- It closes the outer side of a split wheel rim and holds the tyre's bead. One per wheel, four a year.
- Datum: the wheel axis and the rim's split face.
- Rim: bead seat 101.6 mm across, with six M4 threads in the split face on a 89 mm circle.
- Tyre: 265 x 88 mm, foam filled. Its beads are 55 mm wide over both and are squeezed to 53 mm.
- Bearing 60 x 78 x 10, flush with the split face: its outer ring must be kept in. Only that ring, beyond a radius of 36 mm, may be touched. A circlip beside it reaches a radius of 35.5 mm in its 57 mm groove, and 37 mm while it is opened over the 60 mm seat.
- Drive cap: lies flat on the outer side from a radius of 40 to 63 mm, and is held by eight M5 screws on a 110 mm circle. It passes up to 30 N m.
- Sand, stones and water.

Round, flat and needed four times: the flange is turned from 6061-T6, drilled and painted black.

The outside of 136 mm stands 17 mm above the bead seat, which gives the bead a full wall to press on. The bore of 74 mm overlaps the bearing's 78 mm outer ring by 2 mm all round and so keeps it in, yet clears the circlip in its groove by 1.5 mm. Opened over its seat, the circlip reaches 35.5 + (60 - 57)/2 = 37 mm, which leaves no room in the bore. So the rim goes on its bearings' seat first, then the circlip, then the flange; to take the wheel off, the flange comes off before the circlip.

The cap covers the M4 screws, so they are countersunk and lie flush. The cap's own M5 threads go through the flange, outside them. A thickness of 10.5 mm gives the M5 two diameters of thread.

The drive torque is light on both circles: 30/0.0445/6 = 112 N on each M4, and 30/0.055/8 = 68 N on each M5. The outer edges are chamfered by 1 and 2 mm, as they meet tyre and stones.

The model, in FreeCAD:

```python
"""Rim flange."""

import FreeCAD as App
import Part
from FreeCAD import Vector
from math import cos, radians, sin

CLEAR = {3: 3.4, 4: 4.5, 5: 5.5, 6: 6.6, 8: 9}
SINK = {3: 6.72, 4: 8.96, 8: 17.92}  # ISO 10642 heads
EDGE = 0.5  # lead-in on turned edges, seats and reamed holes
RIM_R, RIM_T = 68, 10.5
RIM_PCD = 89
CAP_PCD = 110


def polar(radius, angle):
    return (radius * cos(radians(angle)), radius * sin(radians(angle)))


def ring(pcd, count, start=0):
    return [polar(pcd / 2, start + 360 * k / count) for k in range(count)]


def broken(shape, profile):
    """Chamfers the circular edges given as (radius, z, size)."""
    for r, z, size in profile:
        edges = [
            e for e in shape.Edges
            if isinstance(e.Curve, Part.Circle)
            and abs(e.Curve.Radius - r) < 1e-4
            and abs(e.Curve.Center.z - z) < 1e-4
        ]
        shape = shape.makeChamfer(size, edges)
    return shape


def through(d, points, z=200):
    return [Part.makeCylinder(d / 2, 2 * z, Vector(x, y, -z)) for x, y in points]


def countersunk(d, points, z):
    r = SINK[d] / 2
    return through(CLEAR[d], points) + [Part.makeCone(0, r, r, Vector(x, y, z - r)) for x, y in points]


RIM_FLANGE = [(37, 0, EDGE), (RIM_R, 0, 1), (RIM_R, RIM_T, 2), (37, RIM_T, EDGE)]

flange = Part.makeCylinder(RIM_R, RIM_T).cut(Part.makeCylinder(37, RIM_T))
flange = broken(flange, RIM_FLANGE)
for tool in countersunk(4, ring(RIM_PCD, 6), RIM_T):
    flange = flange.cut(tool)
for tool in through(5, ring(CAP_PCD, 8, 22.5)):
    flange = flange.cut(tool)

result = flange
Part.show(result)
```
